A shelf with the robot's control box hangs below the ridge pipe on two of these. Measure down from the pipe's axis.

The pipe is 42.4 mm, with a horizontal 10.5 mm cross hole for an M10 bolt. The shelf's rear flange has a matching 10.5 mm hole 200 mm lower, and its rear face is in one vertical plane with the pipe's rear side, so your part lies flat against both.

Shelf and equipment weigh about 6 kg, with the centre of mass 210 mm in front of that plane. The robot jolts over rough ground. Cables pass nearby: keep within 60 mm width and 30 mm depth.

It is outdoors, under no roof. The yearly need is 20.

The shelf hangs out to the front, so each post is bent as well as pulled. The moment is 6 × 9.81 × 0.21 = 12.4 N m, shared by two.

A flat strip would swing with every jolt. I use steel channel, 40 × 20 × 2 mm, with its back against pipe and flange. Through a bolt hole its section still has about 380 mm³, so 6.2 N m makes some 16 MPa. That leaves ample room for jolts. The open side faces away, and the bolt heads sit inside it where a socket reaches them.

It is sawn to 250 mm. Holes of 11 mm run down the back at a pitch of 50 mm, the first 25 mm from the end. The top and bottom ones are then exactly 200 mm apart and take the two bolts; the three between stay empty. Half a millimetre more than the neighbours' holes helps the bolts through.

The post is painted after drilling.

The part in FreeCAD (millimetres):

```python
"""Shelf post. Its back lies on y = 0, and z runs up from the lower bolt hole; the pipe's axis is at z = 200."""

import FreeCAD as App
import Part
from FreeCAD import Vector

STRUT_W, STRUT_H, STRUT_WALL, STRUT_PITCH, STRUT_HOLE = 40, 20, 2, 50, 11
SHELF_SPAN = 4
span = SHELF_SPAN

length = (span + 1) * STRUT_PITCH
post = Part.makeBox(STRUT_W, STRUT_H, length, Vector(-STRUT_W / 2, 0, -STRUT_PITCH / 2))
channel = Part.makeBox(
    STRUT_W - 2 * STRUT_WALL, STRUT_H, length, Vector(-STRUT_W / 2 + STRUT_WALL, STRUT_WALL, -STRUT_PITCH / 2)
)
post = post.cut(channel)
holes = [
    Part.makeCylinder(STRUT_HOLE / 2, STRUT_WALL, Vector(0, 0, k * STRUT_PITCH), Vector(0, 1, 0))
    for k in range(span + 1)
]
post = post.cut(holes)

result = post
Part.show(result)
```
